Vibration blurs the picture of a small tilting camera on a quadcopter, and the camera must also stay at whatever angle a finger sets. One soft part on each side has to do both jobs.

- The camera weighs 16 g, with its centre about 10 mm from the pivot.
- A side plate 2 mm thick stands 1.5 mm from the camera's flank. It has a 4 mm pivot hole and a 4 mm wide slot, curved at 16 mm about the pivot and spanning 35 degrees.
- A screw passes through each opening and seats hard on the camera. Its shoulder is 3 mm wide and 4 mm long, its head 4.5 mm wide. The upper one travels along the slot.
- No screw may touch the plate.
- It goes in without glue or tools, and works outdoors in heat and frost.
- Quantity: 1,000 a year.

Silicone stays soft in frost and heat, so I mould this in one piece at 45 Shore A, as a double grommet: an eye for the pivot and a curved loop for the slot, joined by a leg.

Collars line both openings, and a 0.5 mm rim outside the plate lies under the screw heads. That fills the shoulder's length: 1.5 mm gap, 2 mm plate, 0.5 mm rim. The rims are wider than the openings, so the part buttons in and stays; they are soft enough to strip out of the mould.

The flange between plate and camera is 1.25 mm thick and clears the camera by 0.25 mm. Only five round pips touch it, squeezed by 0.25 mm, which makes the friction depend less on tolerances than a full face would. The loop is 2.8 mm wide inside, so it pinches the shoulder by 0.1 mm a side. The camera's weight needs under 0.002 N m; I estimate 0.15 N m from the pair, to be tested.

The part in CadQuery (millimetres):

```python
"""Camera damper. A double grommet, 45 Shore A, drawn free. About the pivot; z = 0 is the camera plate's inner face."""

import math

import cadquery as cq

LOW_HEAD_D = 4.5
SHOULDER_D, SHOULDER_L = 3, 4  # a camera screw's shoulder seats hard on the camera, and sets the damper's squeeze
CHEEK_Y = 11.5
CHEEK_T = 2
CAMERA_SCREW_PITCH = 16
TILT_MIN = 5
TILT_MAX = 40
CAMERA_W = 20
FLANGE_W, RIM_W = 6.2, 5.2  # the damper's flange lies on the plate's inner face, its rim on the outer one
COLLAR_W, FLANGE_T, LEG_W = 4, 1.25, 4
PINCH = 0.1  # each wall of the damper's slot on the screw's shoulder
PIP_R, PIP_PITCH, PIP_COUNT, SQUEEZE = 0.8, 2, 5, 0.25  # the pips press on the camera's side
TILT_SPAN = TILT_MAX - TILT_MIN

gap = CHEEK_Y - CAMERA_W / 2


def swing_profile(slot_w, pivot_d, z=0):
    """The arc slot of the camera's swing, and the circle at its pivot."""
    swing = math.radians(TILT_SPAN / 2)
    sin, cos = math.sin(swing), math.cos(swing)
    inner, outer = CAMERA_SCREW_PITCH - slot_w / 2, CAMERA_SCREW_PITCH + slot_w / 2
    tip_x = CAMERA_SCREW_PITCH * sin + slot_w / 2 * cos
    tip_y = CAMERA_SCREW_PITCH * cos - slot_w / 2 * sin
    return (
        cq.Workplane("XY", origin=(0, 0, z))
        .circle(pivot_d / 2)
        .moveTo(-outer * sin, outer * cos)
        .threePointArc((0, outer), (outer * sin, outer * cos))
        .threePointArc((tip_x, tip_y), (inner * sin, inner * cos))
        .threePointArc((0, inner), (-inner * sin, inner * cos))
        .threePointArc((-tip_x, tip_y), (-outer * sin, outer * cos))
        .close()
    )


# Flange, leg and eye lie just clear of the camera, and only the pips press on it
damper = (
    cq.Workplane("XY")
    .center(0, CAMERA_SCREW_PITCH / 2)
    .rect(LEG_W, CAMERA_SCREW_PITCH)
    .extrude(-FLANGE_T)
    .union(swing_profile(FLANGE_W, FLANGE_W).extrude(-FLANGE_T))
)
pips = (
    cq.Workplane("XY", origin=(0, CAMERA_SCREW_PITCH / 2, PIP_R - gap - SQUEEZE))
    .rarray(1, PIP_PITCH, 1, PIP_COUNT)
    .sphere(PIP_R)
)
damper = damper.union(pips)

# Collars line the slot and the pivot hole, and their rims lie under the heads: no screw touches the plate
damper = (
    damper.union(swing_profile(COLLAR_W, COLLAR_W).extrude(CHEEK_T))
    .union(swing_profile(RIM_W, LOW_HEAD_D, CHEEK_T).extrude(SHOULDER_L - gap - CHEEK_T))
    .cut(swing_profile(SHOULDER_D - 2 * PINCH, SHOULDER_D, -SHOULDER_L).extrude(2 * SHOULDER_L))
)

result = damper
```
